A clamp is needed for the outer ring of the crossed-roller bearing that carries a robot's tool flange; 2,000 a year. The bearing is 25 × 41 × 8 and sits in an aluminium nose, standing 0.1 mm proud of the nose's inner face. Taking the bearing's rear face as datum, the nose has a 56 mm bore behind it and eight M3 threads on a 50 mm circle. A turning gear cup, 42.3 mm across, comes to within 3.1 mm of that datum, and a turning collar of 29 mm fills the last 3 mm. Neither may be touched. The bend drive can tilt the bearing with up to 43 N m. The space is filled with grease.

The 0.1 mm by which the bearing stands proud is what makes this clamp work: the part presses on the bearing first, and the screws then pull it tight. It therefore has to be stiff, and I turn it from S235, 6 mm thick and 55.8 mm across.

A lip 2.4 mm thick reaches in to 36 mm, which overlaps the bearing's outer ring by 2.5 mm and clears the collar by 3.5 mm. Behind the lip the bore opens to 44.5 mm, so the ring can reach back round the turning cup with 1.1 mm to spare. That is how it gets its thickness without lengthening the wrist.

Tilting by 43 N m adds about 430 N to the most loaded of the eight screws. Their holes are only 3.2 mm, since little more than 1 mm of metal is left on either side. A jig drills them, and zinc plating finishes the part.

CAD program (CadQuery, mm):

```python
"""Nose ring. The bearing's rear face, the brief's datum, lies at z = 75; the ring reaches back from it to z = 69."""

import cadquery as cq

T_BEARING = 75
NOSE_RING_PCD = 50
NOSE_RING_T = 6
NOSE_RING_Z = T_BEARING - NOSE_RING_T
OUTSIDE_D = 55.8
CUP_D = 44.5  # it reaches back over the cup
BORE_D = 36
STEP_Z = T_BEARING - 2.4
EDGE = 0.2
SCREW_HOLE_D = 3.2

# The turned ring, as a profile of (radius, z)
piece = (
    cq.Workplane("XZ")
    .polyline([
        (OUTSIDE_D / 2, NOSE_RING_Z),
        (OUTSIDE_D / 2, T_BEARING),
        (BORE_D / 2, T_BEARING),
        (BORE_D / 2, STEP_Z),
        (CUP_D / 2, STEP_Z),
        (CUP_D / 2, NOSE_RING_Z),
    ])
    .close()
    .revolve(360, (0, 0), (0, 1))
)

# Lead-ins on every corner but the inner one, where the cup's recess meets the step
piece = (
    piece.edges("%CIRCLE")
    .filter(lambda e: abs(e.Center().z - STEP_Z) > 0.1 or e.radius() < BORE_D / 2 + 0.1)
    .chamfer(EDGE)
)

# Screw holes
result = (
    piece.copyWorkplane(cq.Workplane("XY", origin=(0, 0, T_BEARING)))
    .polarArray(NOSE_RING_PCD / 2, 22.5, 360, 8)
    .hole(SCREW_HOLE_D)
)
```
